Inside a hose reel's drum, water leaves the shaft sideways. This part leads it to the hose. Measure from the shaft axis.

The shaft has a flat at 10.5 mm with an M16 x 1.5 female thread, 11 mm deep, and a copper ring of 16 x 20 x 1.5 on the flat. The shaft's own 10 mm water bore lies on its axis and ends at this port, so our end must leave at least 50 mm² of it open.

The part passes through a 28 mm hole in a hub whose outside is 43 mm from the axis. The hose fitting has an M18 x 1.5 swivel nut, 16 mm long and 22 mm across flats, for a 24° cone; a spanner must reach it outside the hub. The bore is to be 8 mm or more. Pressure is 100 bar, 150 bar at test, water up to 90 °C. 3,000 a year.

The pipe stays wet and cannot be inspected, so it is stainless 303, turned from bar.

The M16 end stops 1.5 mm short of the shaft's axis. That leaves about 54 mm² of the 10 mm water bore open, slightly more than the pipe's own 8 mm bore. Going deeper would choke the flow.

A 22 mm collar presses the copper ring and runs out to 36 mm. The hose nut then lies from 38 to 54 mm, with 11 mm of it outside the hub for the spanner. The outer end has the M18 thread and the 24° cone.

A spanner cannot reach the collar inside the hub. An 8 mm hexagon socket, 12 mm deep behind the cone, lets a key tighten the pipe from its end, with thread lock. At the M16 root the wall is 2.95 mm, a thick tube: 15 × (6.95² + 4²)/(6.95² − 4²) = 30 MPa at test, far below the 190 MPa at which 303 yields.

The model, in FreeCAD:

```python
"""Outlet pipe. A hexagon key screws it into the shaft's side onto a copper ring, with thread lock (DIN 3852 A)."""

import math

import FreeCAD as App
import Part
from FreeCAD import Vector

PORT = 16
PORT_PITCH = 1.5
PORT_FLAT = 10.5
RING_T = 1.5
PIPE_D, PIPE_SHOULDER, PIPE_END, PIPE_THREAD, PIPE_KEY = 22, 36, 47, 18, 8  # M18 x 1.5, ISO 8434-1 light series


def turned(outline):
    """A round body from a closed list of (diameter, z)."""
    points = [Vector(d / 2, 0, z) for d, z in outline]
    profile = Part.Face(Part.makePolygon(points + points[:1]))
    return profile.revolve(Vector(0, 0, 0), Vector(0, 0, 1), 360)


def hexagon(af, start, end):
    r = af / 2 / math.cos(math.pi / 6)
    points = [Vector(r * math.cos(i * math.pi / 3), r * math.sin(i * math.pi / 3), start) for i in range(6)]
    return Part.Face(Part.makePolygon(points + points[:1])).extrude(Vector(0, 0, end - start))


def male(d, pitch, tip, shoulder):
    """A male thread from its chamfered tip to the relief at its shoulder."""
    way, root = math.copysign(1, shoulder - tip), round(d - 1.4 * pitch, 1)
    return [(root, tip), (d, tip + way * (d - root) / 2), (d, shoulder - way * 2.5), (root, shoulder - way * 2.5), (root, shoulder)]


PIPE_FACE, PIPE_TIP, CONE_FROM = PORT_FLAT + RING_T, PORT_FLAT - 9, PIPE_END - 5.4
PIPE = [*male(PORT, PORT_PITCH, PIPE_TIP, PIPE_FACE), (PIPE_D - 1, PIPE_FACE), (PIPE_D, PIPE_FACE + 0.5), (PIPE_D, PIPE_SHOULDER - 0.5),
        (PIPE_D - 1, PIPE_SHOULDER), *male(PIPE_THREAD, 1.5, PIPE_END, PIPE_SHOULDER)[::-1]]
PIPE_BORE = [(14.3, PIPE_END), (12, CONE_FROM), (PIPE_KEY, CONE_FROM), (PIPE_KEY, PIPE_TIP)]  # 24 degree cone
PIPE_SOCKET = (PIPE_KEY + 0.1, CONE_FROM - 12, CONE_FROM)

pipe = turned(PIPE + PIPE_BORE).cut(hexagon(*PIPE_SOCKET))

result = pipe
Part.show(result)
```
